A spring holds the locking rod of a starting block's footplate in its notches. The runner pulls the rod back against it with the fingers.

Datum: the spring's flat seat, at its row of three M3 screws, 16 mm apart.
- The seat runs from 10 mm before the row to 14 mm beyond it.
- The 8 mm rod, seated, is centred 61.4 mm beyond the row and 29.7 mm below the seat. It pulls out 13 mm, away from the row and upward at 55° to the seat.
- The rod is free between webs 100 mm apart. Two fingers need at least 35 mm of bare rod on each side of the spring.
- Force on the rod: at least 10 N seated, at most 40 N pulled.
- The foot's load does not reach the spring.
- It stays outdoors; 4,000 a year are needed.

Hard 301 stainless strip needs no plating, so the spring is laser cut, bent once and brushed on its edges. It is 0.6 mm thick.

The foot is 24 x 48 mm and fills the seat's length. After a bend of 4 mm inner radius the leg runs 63 mm, 9 mm past the seated rod, so it stays on the rod through the pull. It tapers from 48 to 16 mm. At the rod it is about 21 mm wide, which leaves almost 40 mm for the fingers on each side.

The shape shown is the fitted one. The strip is formed 10° further, which is 9.4 mm at the rod. It flexes from the screw heads, about 67 mm away, at some 1.4 N/mm: 13 N seated and about 30 N pulled. The stress is then 30 N x 67 mm / 2.88 mm³, about 700 MPa, and hard 301 yields at 965 MPa or more.

The model, in CadQuery:

```python
"""Leaf spring. The seat is z = 0 and the screw row is at x = 12; the footplate's hinge lies BRIDGE_R below x = 0."""

import cadquery as cq
from math import asin, cos, degrees, radians, sin

SHEET = 3
FOLD = 2 * SHEET
LOCK_R = 128
ROD_ANGLE = 8
NOSE_R = 13
BRIDGE_TILT = 47
BRIDGE_X = 2
ROD_D = 8
PULL = 13
BRIDGE_R = (LOCK_R + PULL) * sin(radians(BRIDGE_TILT + ROD_ANGLE)) + NOSE_R + FOLD
LEAF_T, LEAF_W, LEAF_FOOT, LEAF_R, LEAF_TIP, LEAF_CORNER = 0.6, 48, 24, 4, 9, 3
LEAF_TIP_W = 16  # the leg tapers, and leaves the rod bare for two fingers on each side
LEAF_SCREWS = [(BRIDGE_X + 10, y) for y in (-16, 0, 16)]
LEAF_HOLE = 3.4


def polar(r, angle):
    """The point r along a ray."""
    return cq.Vector(r * cos(radians(angle)), r * sin(radians(angle)))


def leaf_leg():
    """Angle and length of the spring's leg, from its bend to where it bears on the rod."""
    span = polar(LOCK_R, ROD_ANGLE + BRIDGE_TILT) - cq.Vector(BRIDGE_X + LEAF_FOOT, BRIDGE_R - LEAF_R)
    lean = asin((ROD_D / 2 - LEAF_R) / span.Length)
    return degrees(asin(-span.y / span.Length) - lean), span.Length * cos(lean)


def leaf_taper():
    """The spring's leg, laid flat along x from the end of its bend."""
    length = leaf_leg()[1] + LEAF_TIP
    return (
        cq.Sketch()
        .polygon([
            (0, -LEAF_W / 2),
            (length, -LEAF_TIP_W / 2),
            (length, LEAF_TIP_W / 2),
            (0, LEAF_W / 2),
            (0, -LEAF_W / 2),
        ])
        .vertices(">X")
        .fillet(LEAF_CORNER)
    )


def bend_point(r, turn):
    """The point of the bend at radius r, `turn` degrees on from the foot, as (x, z)."""
    return BRIDGE_X + LEAF_FOOT + r * sin(radians(turn)), r * cos(radians(turn)) - LEAF_R


angle = leaf_leg()[0]
foot = (
    cq.Workplane("XZ")
    .moveTo(BRIDGE_X, 0)
    .lineTo(BRIDGE_X + LEAF_FOOT, 0)
    .threePointArc(bend_point(LEAF_R, angle / 2), bend_point(LEAF_R, angle))
    .lineTo(*bend_point(LEAF_R + LEAF_T, angle))
    .threePointArc(bend_point(LEAF_R + LEAF_T, angle / 2), bend_point(LEAF_R + LEAF_T, 0))
    .lineTo(BRIDGE_X, LEAF_T)
    .close()
    .extrude(LEAF_W / 2, both=True)
)

x, z = bend_point(LEAF_R + LEAF_T / 2, angle)
leg_plane = cq.Plane(
    origin=(x, 0, z),
    xDir=(cos(radians(angle)), 0, -sin(radians(angle))),
    normal=(sin(radians(angle)), 0, cos(radians(angle))),
)
leg = cq.Workplane(leg_plane).placeSketch(leaf_taper()).extrude(LEAF_T / 2, both=True)

result = (
    foot.union(leg)
    .copyWorkplane(cq.Workplane("XY", origin=(0, 0, LEAF_T)))
    .pushPoints(LEAF_SCREWS)
    .hole(LEAF_HOLE)
)
```
